A desk fan's motor sits in a round cup that is open at the back of the head. This part closes the cup and lets the motor cool. Sizes in mm, from the head's flat back face on the motor's axis.

- Cup: bore radius 24.25 at its mouth.
- Motor: radius 18, ending 4 inside the back face; it takes about 4.3 W.
- A cable slot in the cup's wall starts 2 inside the back face and must stay open.
- Fixing: two 2.1 pilot holes, 7.5 deep, at 28 above and 28 below the axis, for 2.6×8 screws with 4.9 heads.
- Air slots in the head begin at radius 37 and must stay uncovered.
- No opening wider than 4, to keep fingers out.
- Seen and touched from behind; 200,000 a year.

The screws at 28 mm and the air slots at 37 mm leave a narrow choice of edge. A radius of 32 mm supports the whole screw heads and leaves 5 mm to the slots.

The cover is a flat ABS disc, 2 mm thick, moulded without slides. A ring of 24 mm radius and 1.2 mm wall enters the cup with 0.25 mm of play and centres the cover while the screws go in. It is 2 mm high, so it ends where the cable slot begins and stays clear of the motor.

Twelve radial slots, each 10 × 2.5 mm, lie behind the motor and give nearly 3 cm² for cooling air. The bars between them are 3.3 mm or wider. The outer edge is rounded to 1 mm for the hand. The screw holes are 2.9 mm, which leaves the screws 0.15 mm of play a side. That is less than the ring's 0.25 mm, so the ring brings the holes over their pilots and the screws set the cover's final place.

The model, in FreeCAD:

```python
"""Motor cover. The head's back face is at z = -48; +z points into the cup, and y is up."""

import math

import FreeCAD as App
import Part
from FreeCAD import Vector

WALL = 2
RIB = 1.2
CLEAR = 2.9
BACK = -48
CUP_R = 24
COVER_R, COVER_SCREWS = 32, [(0, 28), (0, -28)]
VENTS, VENT_R, VENT_L, VENT_W = 12, 15, 10, 2.5

back = Vector(0, 0, BACK)
up, down = Vector(0, 0, 1), Vector(0, 0, -1)

cover = Part.makeCone(COVER_R, COVER_R - WALL * math.tan(math.radians(1)), WALL, back, down)
rim = [e for e in cover.Edges if e.CenterOfMass.z < BACK - WALL + 0.1]
cover = cover.makeFillet(1, rim)

rib = Part.makeCylinder(CUP_R, 2, back).cut(Part.makeCylinder(CUP_R - RIB, 2, back))

# One radial slot, from its inner to its outer end
r = VENT_W / 2
x1 = VENT_R - VENT_L / 2 + r
x2 = VENT_R + VENT_L / 2 - r
slot = Part.Wire([
    Part.LineSegment(Vector(x1, -r, BACK), Vector(x2, -r, BACK)).toShape(),
    Part.Arc(Vector(x2, -r, BACK), Vector(x2 + r, 0, BACK), Vector(x2, r, BACK)).toShape(),
    Part.LineSegment(Vector(x2, r, BACK), Vector(x1, r, BACK)).toShape(),
    Part.Arc(Vector(x1, r, BACK), Vector(x1 - r, 0, BACK), Vector(x1, -r, BACK)).toShape(),
])
vent = Part.Face(slot).extrude(Vector(0, 0, -WALL))
vents = [vent.rotated(Vector(0, 0, 0), up, i * 360 / VENTS) for i in range(VENTS)]
screws = [Part.makeCylinder(CLEAR / 2, WALL, Vector(x, y, BACK), down) for x, y in COVER_SCREWS]

result = cover.fuse(rib).cut(vents + screws)
Part.show(result)
```
